- Job: a reduction wheel in a servo. It turns a pinion shaft whose lower bearing stands on a post inside the wheel's own outline.
- Heights are from the wheel's underside; the deck's screw heads reach to 0.2 below it.
- Post: 8.5 mm across, on the wheel's axis. With its bearing it rises to 3.15.
- Shaft seat: 4.025 mm, from 3.2 to 6.9. The shaft's nine pinion teeth run on through it, ground down to this diameter; their tops fill 45 % of the round.
- Driving pinion: 14 teeth, module 0.3, 25°, profile shift +0.6, axis 9.6 mm away, teeth from -0.2 to 1.15.
- Above that pinion, on the same axis, turns another of 6.95 mm diameter, from 1.2 up.
- A further wheel passes over everything at 7.1.
- Load: 0.52 N m at stall; 1,310 rpm without load; greased. 3,000 a year.

The teeth must lie low, beside the post, while the shaft can only be gripped above it. The wheel is therefore a hat.

Its rim has 2 x 9.6 / 0.3 - 14 = 50 teeth and is 1 mm wide. That keeps it 0.2 under the 6.95 mm pinion, which it overlaps. The crown is 10.5 mm across, 0.87 clear of that pinion, and ends 0.2 below the wheel above.

A hollow of 9 mm, 3.4 deep, clears the post by 0.25 at the side and on top. The crown's wall is 0.75 mm. Over the hollow, 3.5 mm of solid hub remains. Its bore is ground to 4.0 for 0.025 of interference, and the long seat holds by friction; I estimate that it slips at 1.2 N m.

It is turned from 16MnCr5 crown first, then rim and hollow. It is hobbed across the rim only, carburised, and ground in the bore.

The model, in FreeCAD:

```python
"""Second wheel."""

import FreeCAD as App
import Part
from FreeCAD import Vector
from math import acos, cos, pi, radians, sin, tan

SEAM_Z = 23.2
LEAD_IN = 0.3
MODULE, TEETH, SHIFT, TIP_D, BACKLASH = 0.3, 50, -0.6, 15.2, 0.015
PRESSURE_ANGLE, TOOTH_CHAMFER = 25, 0.1
ROOT_D = MODULE * (TEETH - 2.5 + 2 * SHIFT)

END_PLAY = 0.05
WHEEL_GAP = 0.2
GEAR_1_Z, WHEEL_1_W, PINION_1_L = SEAM_Z + WHEEL_GAP, 1, 2.35
GEAR_3_Z = GEAR_1_Z + PINION_1_L + END_PLAY
OUTPUT_W = 5.7
WHEEL_3_Z = GEAR_3_Z + OUTPUT_W + WHEEL_GAP
WHEEL_2_Z, WHEEL_2_W, CROWN_D, HOLLOW_D, HOLLOW_H = GEAR_1_Z + WHEEL_1_W + WHEEL_GAP, 1, 10.5, 9, 3.4
CROWN_H = WHEEL_3_Z - WHEEL_GAP - WHEEL_2_Z
WHEEL_2_BORE = 4


def section(points):
    """Half section of a turned piece, from (diameter, height) pairs."""
    corners = [Vector(d / 2, 0, z) for d, z in points]
    return Part.Face(Part.makePolygon(corners + corners[:1]))


def gaps():
    """The spaces between involute teeth; one tooth points along x."""
    alpha = radians(PRESSURE_ANGLE)
    base, root, top = MODULE * TEETH / 2 * cos(alpha), ROOT_D / 2, TIP_D / 2 + 0.05 * MODULE
    thick = pi / 2 + 2 * SHIFT * tan(alpha) - BACKLASH / MODULE

    def flank(r, side):
        roll = acos(min(base / r, 1))
        half = thick / TEETH + tan(alpha) - alpha - tan(roll) + roll
        return Vector(r * cos(pi / TEETH - half), side * r * sin(pi / TEETH - half), 0)

    foot = root + 0.25 * MODULE  # the root is rounded up to here
    radii = [foot + (top - foot) * k / 5 for k in range(6)]
    flanks = []
    for side in (-1, 1):
        curve = Part.BSplineCurve()
        curve.interpolate([flank(r, side) for r in radii])
        flanks.append(curve.toShape())
    root_arc = Part.Arc(flank(foot, -1), Vector(root, 0, 0), flank(foot, 1)).toShape()
    top_arc = Part.Arc(flank(top, -1), Vector(top, 0, 0), flank(top, 1)).toShape()
    gap = Part.Face(Part.Wire([flanks[0], top_arc, flanks[1], root_arc]))
    return [gap.rotated(Vector(0, 0, 0), Vector(0, 0, 1), (k + 0.5) * 360 / TEETH) for k in range(TEETH)]


WHEEL_2_SECTION = [(HOLLOW_D, 0), (TIP_D - 2 * TOOTH_CHAMFER, 0), (TIP_D, TOOTH_CHAMFER),
                   (TIP_D, WHEEL_2_W - TOOTH_CHAMFER), (TIP_D - 2 * TOOTH_CHAMFER, WHEEL_2_W),
                   (CROWN_D, WHEEL_2_W), (CROWN_D, CROWN_H - LEAD_IN),
                   (CROWN_D - 2 * LEAD_IN, CROWN_H), (WHEEL_2_BORE + 0.1, CROWN_H), (WHEEL_2_BORE, CROWN_H - 0.05),
                   (WHEEL_2_BORE, HOLLOW_H), (HOLLOW_D, HOLLOW_H)]

wheel = section(WHEEL_2_SECTION).revolve(Vector(0, 0, 0), Vector(0, 0, 1), 360)
# half a pitch round, so that the seam of the turned faces falls in a gap and no tooth is split
wheel = wheel.rotated(Vector(0, 0, 0), Vector(0, 0, 1), 180 / TEETH)

result = wheel.cut([gap.extrude(Vector(0, 0, WHEEL_2_W)) for gap in gaps()])
Part.show(result)
```
